- This part closes a service opening in a drone's deck. Below is a 44 V circuit board; from the gas cylinder above, dew and spray drip down.
- Datum: the opening's centre on the deck's top face, in mm.
- Opening: 86 (x) × 130 (y), corners rounded to 12.
- Deck: M3 threads right through it at (±57,±38), the two at x = −57 just above the board's edge. The screws get thread lock.
- Seal: a ring of closed-cell foam, 5 wide and 3 thick when free, to be squeezed by a third.
- Cylinder: 186 across, along y, with its lowest line 11.5 above the deck at x = −16.
- A rubber cable entry begins at x = −58, for y within ±14.
- No load but handling. 2 a year.

There are only 11.5 mm under the cylinder, so the lid stays at 5 mm in height. It overlaps the opening by 10 mm all round, to 106 × 150 mm, and so ends 5 mm short of the cable entry.

That 10 mm rim holds the seal. A groove 6 mm wide and 2 mm deep takes the foam; when the rim meets the deck, 3 mm of foam are squeezed to 2, which is the third asked for. The screws sit in ears outside the seal, so they don't pierce it. Their threads do go through the deck, though, and water could creep down them to the board: liquid thread lock fills them, and is renewed each time the lid is screwed on. The ears are only 3 mm thick.

The top is 1.5 mm thick and would be slack over such a span. Three ribs across and one along, 1.5 mm wide and 3.5 mm high, stiffen it from below. The upper edge has a 1 mm chamfer.

Printed PA12 gives groove, ribs and ears in one piece without a mould, and does not conduct above a live board.

CAD program (FreeCAD, mm):

```python
"""Service lid. It keeps the water that runs off the cylinder from the distribution board"""

import FreeCAD as App
import Part
from FreeCAD import Vector

M3_COARSE = 3.6
OPENING_W = 86
OPENING_L = 130
OPENING_CORNER = 12
LID_RIM, LID_H, LID_T, LID_EAR, LID_EAR_T, LID_SCREWS = 10, 5, 1.5, 9, 3, (114, 76)
GASKET_GROOVE = (6, 2)


def grid(dx, dy, at=(0, 0)):
    return [(at[0] + sx * dx / 2, at[1] + sy * dy / 2) for sx in (1, -1) for sy in (1, -1)]


def block(w, l, h, y=0):
    return Part.makeBox(w, l, h, Vector(-w / 2, y - l / 2, 0))


def opening(height, grow=0):
    """The service opening of the top deck, about its own middle."""
    outline = block(OPENING_W + 2 * grow, OPENING_L + 2 * grow, height)
    corners = [e for e in outline.Edges if e.BoundBox.ZLength > height / 2]
    return outline.makeFillet(OPENING_CORNER + grow, corners)


def slot(length, width, height, y):
    x, r = length / 2, width / 2
    outline = Part.Wire([
        Part.makeLine(Vector(-x, y - r, 0), Vector(x, y - r, 0)),
        Part.Arc(Vector(x, y - r, 0), Vector(x + r, y, 0), Vector(x, y + r, 0)).toShape(),
        Part.makeLine(Vector(x, y + r, 0), Vector(-x, y + r, 0)),
        Part.Arc(Vector(-x, y + r, 0), Vector(-x - r, y, 0), Vector(-x, y - r, 0)).toShape(),
    ])
    return Part.Face(outline).extrude(Vector(0, 0, height))


outside, inside = opening(LID_H, LID_RIM), opening(LID_H - LID_T)
groove = [opening(GASKET_GROOVE[1], (LID_RIM + side * GASKET_GROOVE[0]) / 2) for side in (1, -1)]

lid = outside.makeChamfer(1, [e for e in outside.Edges if e.CenterOfMass.z > LID_H - 0.01])
ears = [slot(LID_SCREWS[0], LID_EAR, LID_EAR_T, side * LID_SCREWS[1] / 2) for side in (1, -1)]
lid = lid.multiFuse(ears).removeSplitter()

ribs = [block(OPENING_W, LID_T, LID_H, i * OPENING_L / 4) for i in (-1, 0, 1)]
ribs.append(block(LID_T, OPENING_L, LID_H))
for rib in ribs:
    inside = inside.cut(rib)
lid = lid.cut(inside)

lid = lid.cut(groove[0].cut(groove[1]))

for x, y in grid(*LID_SCREWS):
    lid = lid.cut(Part.makeCylinder(M3_COARSE / 2, LID_EAR_T + 2, Vector(x, y, -1)))

result = lid.removeSplitter()
Part.show(result)
```
